This part ends a valve's pipe stub and seals it on a flat DN25 vacuum flange. 4,000 are needed a year.

Positions are measured back from the sealing face:
- a face O-ring, 28 × 3, wants 20 to 25% squeeze when the faces meet;
- a retaining wire, 2 mm thick on a 45 mm mean circle, has its centre 3 mm back and pushes forward with 16 kN;
- a loose bolt ring with a 45.2 mm bore must slide back over the collar onto the stub, and forward again;
- the valve's cap ends in a nose 28.95 mm across, tip 12 mm back, shoulder 16 mm back; the stub behind is 32 mm across;
- the joint to the cap must be vacuum tight, with no gap open to the 25 mm bore.

Vacuum to 16 bar, up to 150 °C.

316L is chosen because it is welded, and its low carbon protects the seam from corrosion. Hollow bar is turned in two chuckings. The face and its groove are cut after welding, so that weld distortion does not reach the seal.

- The rim is 45 mm across, with a half-round groove for the wire. Forward load on it is 16,000 / 134 = about 120 MPa.
- The face groove runs from 29 to 37.5 mm across, 2.3 mm deep. The 3 mm cord is squeezed about 22%, and the ring is stretched slightly onto the inner lip, which keeps it in place.
- The socket, 29 mm wide, centres on the cap's nose and bottoms 12 mm behind the face, where a torch in the bore can weld it.
- A gap of 0.1 mm at the cap's shoulder makes sure that the nose bottoms first.
- The back edge tapers at 30° over 2 mm to lead the ring on.

The model, in build123d:

```python
"""Collar. z runs along the pipe from the middle of the valve out to the sealing face, at z = 57; the brief measures back from that face."""

from math import radians, tan
from build123d import *

BORE = 25
FACE = 57  # middle of the valve to each sealing face
EDGE = 0.5
BREAK = 0.2
LEAD_IN_ANGLE = 30
LEAD_IN_SLOPE = tan(radians(LEAD_IN_ANGLE))
PLAY = 0.1
STUB_D = 32
STUB_END = 41
SOCKET_D, WELD_AT = 29, 45  # the cap's nose bottoms in the collar's socket and is welded there from the bore
COLLAR_D, COLLAR_T = 45, 9
WIRE_D, WIRE_BACK = 2, 3
COLLAR_LEAD = 2
GROOVE_IN, GROOVE_OUT = 29, 37.5
GROOVE_DEPTH = 2.3
UP = (Align.CENTER, Align.CENTER, Align.MIN)


def boss(d, low, high, mode=Mode.ADD):
    """Adds a round on the z axis, between two heights, to the part being built."""
    with Locations((0, 0, low)):
        Cylinder(d / 2, high - low, align=UP, mode=mode)


def bore(d, low, high):
    boss(d, low, high, Mode.SUBTRACT)


rim, back = COLLAR_D / 2, FACE - COLLAR_T
with BuildPart() as collar:
    boss(COLLAR_D, back + COLLAR_LEAD, FACE)
    chamfer(collar.edges().sort_by(Axis.Z)[-1], EDGE)
    with Locations((0, 0, back)):
        Cone(rim - COLLAR_LEAD * LEAD_IN_SLOPE, rim, COLLAR_LEAD, align=UP)
    boss(STUB_D, STUB_END + PLAY, FACE)
    bore(SOCKET_D, STUB_END, WELD_AT)
    chamfer(collar.edges().group_by(Axis.Z)[0].sort_by(SortBy.RADIUS)[0], BREAK)
    bore(BORE, WELD_AT, FACE)
    with BuildSketch(Plane.XY.offset(FACE)):
        Circle(GROOVE_OUT / 2)
        Circle(GROOVE_IN / 2, mode=Mode.SUBTRACT)
    extrude(amount=-GROOVE_DEPTH, mode=Mode.SUBTRACT)
    with Locations((0, 0, FACE - WIRE_BACK)):
        Torus(rim, WIRE_D / 2, mode=Mode.SUBTRACT)

result = collar.part
```
